The part wanted here touches the billet: steel at 1,200 °C, gripped four times a minute. It bolts to a jaw 22 mm high through a 0.5 mm shim, whose face is the datum, with two M5 screws 35.5 and 54.5 mm from the gripper's centre when open; 8 mm sleeves stand 2.4 mm out of the face round them. The jaw's outer end is at 62 mm, and it moves 8.2 mm inward. Facing its twin, the part must take flats 15 to 25 mm thick at its tip, and upright round billets 38 to 45 mm across closer in, where a pad 1 mm behind the datum stops them. Up to 1,400 N pushes the tip outward. The pair must pass an opening 140 mm wide and 50 mm high. It is changed in the cell without resetting. We use 600 a year.

Two ranges of work and only 8.2 mm of travel mean a stepped inner face. The tip's face stands 14.5 mm from the centre when open, so a pair closes from 29 to 12.7 mm. Behind it the throat face stands at 25 mm and closes from 50 to 33.7 mm. The throat is 38 mm deep, so a 45 mm billet against the pad sits between the faces with the tips hooked in front of it.

I mill it from stainless 316, which resists scaling, and keep the stress low because hot steel is weak. The root is 37 mm wide and 22 mm thick. With 1,400 N acting 54.5 mm out, bending there is about 17 MPa with the sleeve seats taken off. The outer side tapers to a 15.5 mm tip, as the moment falls that way.

The two 8 mm seats return a new finger to the same place. The screw heads sit in deep counterbores, 14.5 mm from the datum, reached from the front.

The model, in CadQuery:

```python
"""Finger."""

import cadquery as cq

M2_5 = (2.5, 0.45)
M3 = (3, 0.5)
M4 = (4, 0.7)
M5 = (5, 0.8)
M6 = (6, 1)
CLEARANCE_HOLE = {M2_5: 2.9, M3: 3.4, M4: 4.5, M5: 5.5, M6: 6.6}
COUNTERBORE = {M3: 6, M4: 7.5, M5: 9.2, M6: 11}
EDGE = 0.5  # chamfer on outer edges
SMALL_LEAD = 0.3
JAW_T = 22
JAW_OUT = 62
FINGER_L, FINGER_KNEE, FINGER_IN, FINGER_TIP_OUT = 66, 17, 25, 30
GRIP_X, GRIP_Z, THROAT_Z, THROAT_R, FINGER_R = 14.5, 43, 38, 4.5, 1.2
FINGER_SCREWS_X = (35.5, 54.5)
FINGER_SCREW_SEAT = 14.5
SLEEVE_D = 8
SLEEVE_SEAT = 3.1

# corners as (x, z), or (x, z, radius) where they are rounded
FINGER_PLAN = [(FINGER_IN, 0), (JAW_OUT, 0), (JAW_OUT, FINGER_KNEE, THROAT_R), (FINGER_TIP_OUT, FINGER_L, FINGER_R), (GRIP_X, FINGER_L, FINGER_R),
               (GRIP_X, GRIP_Z, FINGER_R), (FINGER_IN, THROAT_Z, THROAT_R)]

finger = (
    cq.Workplane("XZ")
    .polyline([corner[:2] for corner in FINGER_PLAN])
    .close()
    .extrude(JAW_T / 2, both=True)
)
for x, z, radius in [corner for corner in FINGER_PLAN if len(corner) == 3]:
    finger = finger.edges(cq.selectors.NearestToPointSelector((x, 0, z))).fillet(radius)
finger = finger.faces("<Y or >Y").edges().chamfer(EDGE)

# screw holes, counterbored from the tip
screws = [(x, 0) for x in FINGER_SCREWS_X]
finger = (
    finger.copyWorkplane(cq.Workplane("XY", origin=(0, 0, FINGER_L)))
    .pushPoints(screws)
    .cboreHole(CLEARANCE_HOLE[M5], COUNTERBORE[M5], FINGER_L - FINGER_SCREW_SEAT, FINGER_L)
)

# sleeve seats in the underside, with a lead-in at each mouth
finger = (
    finger.copyWorkplane(cq.Workplane("XY"))
    .pushPoints(screws)
    .circle(SLEEVE_D / 2)
    .cutBlind(SLEEVE_SEAT)
)
finger = finger.faces("<Z").edges("%CIRCLE").chamfer(SMALL_LEAD)

result = finger
```
